One of the two outer walls of a grab's frame, the one with the data plate. 80 a year, knocked by rubble.

Datum: midway between the shell pivots, at their height. The pivots are at x = ±380 and take 90 mm pins. A boss, 128 mm across and 28 mm thick, is welded round each on the inside. Worst load at a pivot: 88 kN along the frame.

The frame's top plate lies on the wall 277 mm up and is 640 mm long. A 25 mm belly plate, 470 mm long, meets the inside with its underside 158 mm down. Stop pads 70 mm long sit on the end edges, centred at (±338, 237), on a slope 26 degrees from upright.

The shells' horns swing past outside the pivots in this wall's own plane, 79 mm from the pivot centre at the nearest. The data plate needs four M3 screws, 134 × 60 mm apart, centred at (221, 211).

The wall is cut from 20 mm S355 plate. Its pivot bores are finished in line with the rest of the frame after welding, because welding would pull separately finished holes out of line.

Round each pivot the plate is a 66 mm radius ear, concentric with the pin, so the horns clear it by 13 mm. Plate and boss share the load: 88,000 / (42 × 20 + 38 × 28) = 46 MPa on the net section.

From each ear a straight edge runs up to the top corner at x = 318 and gives the stop pads their slope. The horns come nearest to the wall here, with the shells open: their 95 mm radius, centred 142 mm outside and 101 mm above the pivot, clears this edge by 11 mm. The lower edge lies 5 mm below the belly plate, which leaves a ledge for its weld. At each end the plate turns down in a short rounded foot.

The M3 holes are blind, 7 mm of thread in a 9 mm hole, so the wall stays closed. The bores have a 1 mm chamfer on the outside, where the pins enter.

The model, in OpenSCAD:

```openscad
/*
Near side, lying on its inner face: x along the frame and y up, both from the brief's datum, z outward.

PIVOT_Z, FRAME_TOP, FRAME_BOTTOM and the second figure of HOLDER_AT are heights above the ground on which the open grab stands.
*/

$fn = 192;
eps = 0.01;

PIVOT_X = 380;
PIVOT_Z = 775;
PIN_D = 90;
PIN_CHAMFER = 1;
FRAME_T = 20;
FRAME_TOP = 1052;
FRAME_BOTTOM = 612;
FRAME_SHOULDER = 318;
FRAME_EAR_R = 66;
FOOT = [[262, -163], [337, -184, 20], [368, -176, 10], [368, -108, 8], [353, -103], [353, -90]];
HOLDER_AT = [221, 986];
DATA_HOLES = [134, 60];
PITCH = 0.5;  // M3

function unit(v) = v / norm(v);
function polar(r, degrees) = r * [cos(degrees), sin(degrees)];
function flat(c) = [c.x, c.y];

// The points of one corner: an arc if it has a radius, else the corner itself.
function corner_points(before, corner, after) =
    len(corner) < 3 ? [corner] :
    let (
        p = flat(corner),
        a = unit(p - flat(before)),
        b = unit(flat(after) - p),
        turn = atan2(cross(a, b), a * b),
        r = sign(turn) * corner[2],
        centre = p + [-a.y - b.y, a.x + b.x] * r / (1 + a * b),
        start = atan2(a.y, a.x) - 90,
        steps = ceil($fn * abs(turn) / 360)
    )
    [for (i = [0:steps]) centre + polar(r, start + turn * i / steps)];

// A polygon, anticlockwise; a third number rounds that corner.
module rounded(corners) {
    n = len(corners);
    polygon([
        for (k = [0:n - 1])
            each corner_points(corners[(k + n - 1) % n], corners[k], corners[(k + 1) % n])
    ]);
}

// A blind tapped hole: the thread, and the tap drill below it.
module tapped(d, pitch, thread, depth) {
    core = d - pitch;
    rotate_extrude()
        polygon([
            [0, 1],
            [0, -depth - core / 2 / tan(59)],
            [core / 2, -depth],
            [core / 2, -thread],
            [d / 2, -thread],
            [d / 2, 1]
        ]);
}

// The pin's bore, chamfered at the outer face.
module pin_hole() {
    r = PIN_D / 2;
    rotate_extrude()
        polygon([
            [0, -eps],
            [r, -eps],
            [r, FRAME_T - PIN_CHAMFER],
            [r + PIN_CHAMFER + eps, FRAME_T + eps],
            [0, FRAME_T + eps]
        ]);
}

module frame_side() {
    foot_top = FOOT[len(FOOT) - 1];
    shoulder_y = FRAME_TOP - PIVOT_Z;

    for (side = [0, 1])
        mirror([side, 0, 0])
            rounded(concat([[-eps, FRAME_BOTTOM - PIVOT_Z]], FOOT, [[-eps, 0]]));

    hull() {
        polygon([
            [-foot_top.x, foot_top.y],
            foot_top,
            [FRAME_SHOULDER, shoulder_y],
            [-FRAME_SHOULDER, shoulder_y]
        ]);
        for (x = [-PIVOT_X, PIVOT_X])
            translate([x, 0])
                circle(r = FRAME_EAR_R);
    }
}

difference() {
    linear_extrude(height = FRAME_T)
        frame_side();

    for (x = [-PIVOT_X, PIVOT_X])
        translate([x, 0, 0])
            pin_hole();

    for (sx = [-1, 1], sz = [-1, 1])
        translate([
            HOLDER_AT.x + sx * DATA_HOLES.x / 2,
            HOLDER_AT.y - PIVOT_Z + sz * DATA_HOLES.y / 2,
            FRAME_T
        ])
            tapped(3, PITCH, 7, 9);
}
```
